A contactor of up to 0.8 kg hangs on a TH35 rail by a fixed hook on one edge and two sprung catches on the other. Design the catch. Depths run forward from the case's seam, heights from its base, in mm.

- Rail: edge at depth 19.3 at most; lip 1 thick, lying against height 4.8. Hold it 1 to 3.5 behind the edge and engage by pushing the unit on.
- Slideway, at its narrow front end: 13.1 wide, up to height 7.7, with side grooves 19.9 wide overall between heights 4.6 and 5.9.
- Spring: diameter 3, axis at height 9.2, between depths 2 and 15. It presses towards the seam with 6 N, and 10 N after 2.5 of travel. Its slot is 6.5 wide, below height 11, with stops at depths 0 and 4.5.
- Prying load from the unit's weight: 6 N.
- Released by screwdriver at the front face, depth 31.5. From depth 26 forward the case leaves the slideway's top open.
- 100,000 a year.

The catch has to let the rail in by itself, hold it with little play and come out with a screwdriver. A 45° bevel under the nose makes the rail push the latch aside. Behind the lip the catch rises from 3.3 to 3.9 mm height, a 15° wedge that reduces play. Under the 6 N prying load this wedge pushes the latch open with only 6 × tan 15° = 1.6 N, and the spring holds with 6 N.

Wings 1.1 mm thick and 19.5 mm across run in the grooves. A lug 6 mm wide and about 2 mm long takes the spring and meets the front stop; at the seam the latch's own end stops it. That gives the 2.5 mm of travel: 0.5 mm more than the nose's 2 mm reach behind the edge. The front end has an eye of 9 × 2.7 mm for the screwdriver.

I mould it in PA6 V0, which is tough. A pocket from below keeps the thick front part from sinking.

The model, in build123d:

```python
"""Rail latch."""

from build123d import *

DRAFT, WALL = 0.5, 2
PLAY = 0.25
SEAT = 0.05
MIDDLE = (0,)
FOOT_D = 31.5
FOOT_Z = 11
RAIL_W = 35.3
RAIL_Z = 4.8
HOOK_D = 16
HOOK_REACH = 2
RECESS_D = RAIL_W - HOOK_D
WEDGE_Z = (3.3, 3.9)
LATCH_W, LATCH_Z, WING_W, WING_Z, EYE_W, EYE_D = 12.7, (0.8, 7.6), 19.5, (4.7, 5.8), 9, (27, 29.7)
NAIL_RIB_W, NAIL_RIB_Z, NAIL_RIB_H = 5, (4, 5.4), 0.4
LUG_W = 6
LUG_D = 2
CUT = Mode.SUBTRACT


def drafted_pad(width, height, length, angle):
    with BuildPart() as pad:
        with BuildSketch():
            Rectangle(width, height)
        extrude(amount=length)
        if angle:
            draft(pad.faces().filter_by(Axis.Z, reverse=True), Plane.XY, angle)
    return pad.part


def along_z(xs, width, depths, heights, mode=Mode.ADD, angle=DRAFT, zero=0):
    """A drafted pad or pocket at each x, extruded from the first height to the second."""
    with Locations(*[(x, -sum(depths) / 2, heights[0] - zero) for x in xs]):
        add(drafted_pad(width, depths[1] - depths[0], abs(heights[1] - heights[0]), angle),
            rotation=(0 if heights[1] > heights[0] else 180, 0, 0), mode=mode)


def along_x(xs, width, corners, mode=Mode.ADD):
    """Sketches a side profile of (depth, height) corners at each x, and extrudes it both ways."""
    with BuildSketch(*[Plane.YZ.offset(x) for x in xs]) as outline:
        Polygon(*[(-d, z) for d, z in corners], align=None)
    extrude(outline.sketch, width / 2, both=True, mode=mode)


low, high = LATCH_Z
heel, nose = RECESS_D + PLAY, RECESS_D - HOOK_REACH
with BuildPart() as latch:
    along_z(MIDDLE, LATCH_W, (0, FOOT_D), (WING_Z[0], high))
    along_z(MIDDLE, LATCH_W, (heel, FOOT_D), (WING_Z[0], low))
    along_z(MIDDLE, EYE_W - PLAY, (nose, FOOT_D), (WING_Z[0], low))
    along_z(MIDDLE, WING_W, (heel, FOOT_D), WING_Z)
    along_x(MIDDLE, WING_W, [(0, RAIL_Z + PLAY), (heel, RAIL_Z + PLAY), (heel, WEDGE_Z[1]), (nose, WEDGE_Z[0]),
                             (nose, WEDGE_Z[0] - 2 * PLAY), (RECESS_D, low), (0, low)], CUT)  # catch that wedges the TH35 lip, with lead-in
    along_z(MIDDLE, NAIL_RIB_W, (EYE_D[1], FOOT_D + NAIL_RIB_H), NAIL_RIB_Z, angle=0)
    along_z(MIDDLE, EYE_W, EYE_D, (high, low), CUT)
    along_z(MIDDLE, EYE_W, (nose - PLAY, heel), (high, RAIL_Z), CUT, 0)
    along_z(MIDDLE, EYE_W, (heel + WALL, EYE_D[0] - WALL), (low, high - WALL), CUT)
    along_z(MIDDLE, LUG_W, (SEAT, LUG_D), (high, FOOT_Z - 3 * PLAY))

result = latch.part
```
